This is the front housing of a hot-swap drive carrier; it holds the lever and the release button. In mm from front (z), centre (x) and middle plane (y):

- Lever on a 3 x 14 pin at x 30.7, z 4.6. It is 11.4 wide, 10.8 at the hinge, with a face 14.6 wide in front of z 2.2, and must stop at 45° open. Closed, the backs of its claws run from x 29.5, z 8.6 to x 36.3, z 10.8. Its spring bears at x 25.1, z 9.2.
- Button, 11.4 wide, on a 2 x 14 pin at x -19, z 6.9. Its 3.5 coil spring bears at x -24, z 9.2. It must stop at 16° pressed.
- Behind: a 0.1 shield at z 10.6, then a steel frame at z 13.6. Screws of 2.2 come from there at x -29.4, -13.4 and 30.7. The shield's plate and a spacer between it and the frame end at x 26.1, and a rail's foot begins at x 32.5.
- Nine spring fingers on each face, 3.5 wide at a 7.5 pitch, fold over the edges. At the end x -38 two more, 3.5 wide at y ±3.25, reach forward to z 4.2, and their tips need a wall to slide on.
- Two light guides, 1.4 x 1.2, end at x -34.1, y 0.8 and 3.7.

Room is y ±7.5. The lever's pin takes 59 N as the plug seats, and a hand may pull 25 N at the open stop. Air passes through. 200,000 a year.

The hinge sets the structure. A cross wall beside it rises to z 13.6 and bears directly on the steel frame. A screw post stands in line with the pin, with 5.4 mm of plastic for the thread. The pin's 59 N rests on 2 x 1.24 x 3 mm, about 8 MPa.

PC-ABS is stiff enough for that and takes a clean texture. One core forms the channel for lever and button from the front, with walls of 1.5 mm, or 1.8 mm at the hinge. Two slides form the outer faces and pin holes.

A slanted face at the open end meets the lever's back at 45°. With 25 N on the lever this stop has no margin by estimate, so it must be tested.

Seats 0.4 mm deep take the folded shield and its fingers. Funnels lead the light guides into their windows. The boss at x -29.4 also stops the button, and windows in the back wall pass the air.

CAD program (FreeCAD, mm):

```python
"""Bezel."""

from math import cos, radians, sin, tan

import FreeCAD as App
import Part
from FreeCAD import Vector

SIDES = (-1, 1)
DRIVE_W = 69.85
DRIVE_H = 15
HALF = DRIVE_H / 2
FRAME_Z = 13.6
PIVOT = (30.7, 4.6)
EAR_R = 3.4
HEEL_ANGLE = -28
OPEN = 45
BOSS_X = (-29.4, -13.4)
POST_X = PIVOT[0]  # the third bezel screw stands in line with the hinge, on the flat of the steel frame
BEZEL_SCREWS = (*BOSS_X, POST_X)
FOOT_X = 32.5
PIPE_Y, PIPE_W, PIPE_T, PIPE_TOP, PIPE_PLAY = (0.8, 3.7), 1.4, 1.2, 117.5, 0.3
PIPE_PATH = [(-36.2, PIPE_TOP), (-36.2, 15.4), (-34.1, 11.6), (-34.1, 0.2)]
BEZEL_H, BEZEL_X, BEZEL_EDGE, BEZEL_RECESS = 10.6, (-38, 35.5), 2.6, 0.4
BEZEL_WALL, HINGE_WALL, HINGE_X = 1.5, 1.8, 27
BEZEL_WAIST, WINDOW_Z, WINDOW_W = 8.5, 3.2, 11
GUARD_X = (-36.1, -34.9)  # the side fingers' tips slide on this wall, clear of the light pipes
FLANGE_SEAT_X, FINGER_SEAT_Z, SEAT_NOTCH = (-35.8, 33), 3.2, (-18.8, -16.6, 3.7)
BACK_Z, BOSS_Z, BOSS_D, PILOT_D, DIVIDER_X = 9.2, 5.2, 4.8, 1.7, (-33.3, -32)
POST_Z, STOP_X, AIR_WINDOWS, SPINE_WINDOW = 8.2, 26.4, [(-10.7, 10.3), (11.5, 24)], (-31.4, -17.3, 2.5)
FLANGE_Z = 5
FINGERS, FINGER_PITCH, FINGER_W = 9, 7.5, 3.5
FINGER_X = [FINGER_PITCH * (i - (FINGERS - 1) / 2) for i in range(FINGERS)]
PIVOT_D = 3
ROCKER_D = 2
SEAT_PLAY = 0.05
CHEEK_DRAFT = 0.7
LEVER_TIP = -17.7
LEVER_BACK = 8.6
CLAW = [(35.7, 5.8, 2.5), (39.6, 6.1, 0.7), (37.6, 10.1, 1), (36.3, 10.8, 1), (29.5, LEVER_BACK, 3)]  # x, z, radius
ROCKER = (-19, 6.9)
COIL_X = -24
COIL_D = 3.5
COIL_WIRE = 0.5


def polar(centre, radius, angle):
    return centre[0] + radius * cos(radians(angle)), centre[1] + radius * sin(radians(angle))


def outline(*points):
    """A polygon as a wire; a third number rounds that corner."""
    corners = []
    for i, point in enumerate(points):
        corner = Vector(point[0], point[1], 0)
        if len(point) == 2:
            corners.append((corner,))
            continue
        radius = point[2]
        before, after = points[i - 1], points[(i + 1) % len(points)]
        a = (Vector(before[0], before[1], 0) - corner).normalize()
        b = (Vector(after[0], after[1], 0) - corner).normalize()
        half = a.getAngle(b) / 2
        reach = radius / tan(half)
        middle = (a + b).normalize() * (radius / sin(half) - radius)
        corners.append((corner + a * reach, corner + middle, corner + b * reach))
    edges = []
    for i, corner in enumerate(corners):
        edges.append(Part.LineSegment(corners[i - 1][-1], corner[0]).toShape())
        if len(corner) == 3:
            edges.append(Part.Arc(*corner).toShape())
    return Part.Wire(edges)


def span(x0, x1, y0, y1, radius=0):
    """A rectangle between limits, as a wire."""
    return outline(*[(x, y, radius) if radius else (x, y) for x, y in ((x0, y0), (x1, y0), (x1, y1), (x0, y1))])


def upright(wire, y, depth):
    """A plate whose outline is drawn in x and z; it runs from y towards -y."""
    face = Part.Face(wire).rotated(Vector(0, 0, 0), Vector(1, 0, 0), 90)
    return face.translated(Vector(0, y, 0)).extrude(Vector(0, -depth, 0))


def drafted(x0, x1, y0, y1, z, depth, draft, radius=0):
    """A block on a rectangle at height z, which widens by the draft angle along its depth."""
    grow = abs(depth) * tan(radians(draft))
    start = span(x0, x1, y0, y1, radius)
    end = span(x0 - grow, x1 + grow, y0 - grow, y1 + grow, radius + grow if radius else 0)
    return Part.makeLoft([start.translated(Vector(0, 0, z)), end.translated(Vector(0, 0, z + depth))], True, True)


def hollow(x0, x1, y0, y1, corner, z, depth, draft, radius):
    """The core that forms a pocket: it grows from the pocket's floor, and has rounded edges there."""
    core = drafted(x0, x1, y0, y1, z, depth, draft, corner)
    floor = [e for e in core.Edges if all(abs(v.Z - z) < 1e-5 for v in e.Vertexes)]
    return core.makeFillet(radius, floor)


def stud(x, radius, z, height, taper):
    """A round stud that hangs down from height z and narrows by the taper angle."""
    tip = radius - height * tan(radians(taper))
    return Part.makeCone(radius, tip, height, Vector(x, 0, z), Vector(0, 0, -1))


def bezel_pocket():
    """The room behind the lamps, with a funnel to each lamp's window, and the side window that takes the side fingers."""
    pocket = hollow(GUARD_X[1], DIVIDER_X[0], HINGE_WALL - HALF, HALF - HINGE_WALL, 0.6, 1.5, BEZEL_H, CHEEK_DRAFT, 0.3)
    half = (PIPE_W + PIPE_PLAY) / 2
    depth = PIPE_T + PIPE_PLAY
    funnel = [(half, 0), (half, 0.8), (half + 0.35, 1.5), (half + 0.35, 2)]
    x = PIPE_PATH[-1][0] - depth / 2
    for y in PIPE_Y:
        points = [Vector(x, y + w, z) for w, z in funnel] + [Vector(x, y - w, z) for w, z in reversed(funnel)]
        pocket = pocket.fuse(Part.Face(Part.makePolygon(points + points[:1])).extrude(Vector(depth, 0, 0)))
    return pocket.fuse(
        drafted(BEZEL_X[0] - 1, GUARD_X[0], -WINDOW_W / 2, WINDOW_W / 2, WINDOW_Z, BEZEL_H, CHEEK_DRAFT)
    )


def swing(x, z):
    """Where a point of the closed lever comes to when the lever is open."""
    dx, dz = x - PIVOT[0], z - PIVOT[1]
    c, s = cos(radians(OPEN)), sin(radians(OPEN))
    return PIVOT[0] + dx * c - dz * s, PIVOT[1] + dx * s + dz * c


def claw_room():
    """The bezel's open end. Its slanted face lies where the claws' backs come to, and stops the open lever."""
    top, root = (swing(x, z) for x, z, _ in CLAW[-2:])
    top_x = root[0] + (top[0] - root[0]) * (FRAME_Z - root[1]) / (top[1] - root[1])
    end = BEZEL_X[1] + 2
    width = HALF - HINGE_WALL + 3 * tan(radians(CHEEK_DRAFT))
    room = upright(outline(root, (top_x, FRAME_Z), (end, FRAME_Z), (end, root[1])), HALF, DRIVE_H)
    return room.common(drafted(-DRIVE_W, DRIVE_W, -width, width, BACK_Z - 3, BEZEL_H, -CHEEK_DRAFT))


left, right = BEZEL_X
inner, stop = HALF - BEZEL_WALL, HEEL_ANGLE + OPEN
profile = outline(
    (left + 0.15, 0, 1.2), (LEVER_TIP - 0.7, 0), (LEVER_TIP - 0.5, 1.5), (LEVER_TIP + 0.6, BEZEL_EDGE), (PIVOT[0], BEZEL_EDGE), PIVOT,
    polar(PIVOT, 5, stop), (right + 0.1, BEZEL_WAIST), (right, BEZEL_H), (left + 0.9, BEZEL_H), (left, BEZEL_WAIST, 3),
)
ear = Part.makeCylinder(EAR_R, DRIVE_H, Vector(PIVOT[0], -HALF, PIVOT[1]), Vector(0, 1, 0))
bezel = upright(profile, HALF, DRIVE_H).fuse(ear).removeSplitter()
bezel = bezel.makeFillet(
    0.8, [e for e in bezel.Edges if e.CenterOfMass.x < left + 1 and abs(e.CenterOfMass.y) > HALF - 0.01]
)
for start, end, wall in ((DIVIDER_X[1], HINGE_X, BEZEL_WALL), (HINGE_X - 2, right + 2, HINGE_WALL)):  # channel for lever and button
    bezel = bezel.cut(hollow(start, end, wall - HALF, HALF - wall, 0.4, BACK_Z, -BACK_Z, CHEEK_DRAFT, 0.3))
bezel = bezel.cut(bezel_pocket())

# cross wall, raised side walls and screw post, which lead the hinge's force into the frame's corner
bezel = bezel.fuse(
    Part.makeBox(
        FOOT_X - 0.2 - STOP_X, 2 * (HALF - BEZEL_RECESS), FRAME_Z - BEZEL_H, Vector(STOP_X, BEZEL_RECESS - HALF, BEZEL_H)
    )
)
bezel = bezel.cut(claw_room())
bezel = bezel.fuse(stud(POST_X, BOSS_D / 2, FRAME_Z, FRAME_Z - POST_Z, 1))

# screw bosses with their ribs; the first stops the button
for x, turn in zip(BOSS_X, (0, 90)):  # turned so that the seam of each cone lies inside a rib
    boss = stud(x, BOSS_D / 2, BACK_Z, BACK_Z - BOSS_Z, 1)
    bezel = bezel.fuse(boss.rotated(Vector(x, 0, 0), Vector(0, 0, 1), turn))
bezel = bezel.fuse(drafted(DIVIDER_X[1] - 0.5, BOSS_X[0], -1.2, 1.2, BACK_Z, BOSS_Z - BACK_Z, -1))
bezel = bezel.fuse(
    drafted(BOSS_X[1] - 0.7, BOSS_X[1] + 0.7, -inner - 0.5, inner + 0.5, BACK_Z, BOSS_Z - BACK_Z, -1)
)
bezel = bezel.fuse(stud(COIL_X, COIL_D / 2 - COIL_WIRE - 0.1, BACK_Z, 1, 10))  # spring peg
bezel = bezel.removeSplitter()

# pilot holes and air windows
for x in BEZEL_SCREWS:
    bezel = bezel.cut(Part.makeCylinder(PILOT_D / 2, FRAME_Z - BOSS_Z, Vector(x, 0, BOSS_Z)))
windows = [span(*window, 0.3 - inner, inner - 0.3, 0.6) for window in AIR_WINDOWS]
windows += [span(*SPINE_WINDOW[:2], s * SPINE_WINDOW[2], s * (inner - 0.3), 0.6) for s in SIDES]
for window in windows:
    bezel = bezel.cut(Part.Face(window).translated(Vector(0, 0, BACK_Z)).extrude(Vector(0, 0, BEZEL_H - BACK_Z)))

# seats of the shield's flanges and fingers
seats = [span(*FLANGE_SEAT_X, FLANGE_Z - 0.2, BEZEL_H + 1, 0.3), span(*SEAT_NOTCH, BEZEL_H)]
seats += [span(x - FINGER_W / 2 - 0.25, x + FINGER_W / 2 + 0.25, FINGER_SEAT_Z, BEZEL_H, 0.3) for x in FINGER_X]
for s in SIDES:
    for seat in seats:
        bezel = bezel.cut(upright(seat, s * HALF + BEZEL_RECESS, 2 * BEZEL_RECESS))

for at, d in ((PIVOT, PIVOT_D), (ROCKER, ROCKER_D)):
    bezel = bezel.cut(
        Part.makeCylinder((d + SEAT_PLAY) / 2, DRIVE_H, Vector(at[0], -HALF, at[1]), Vector(0, 1, 0))
    )

result = bezel.removeSplitter()
Part.show(result)
```
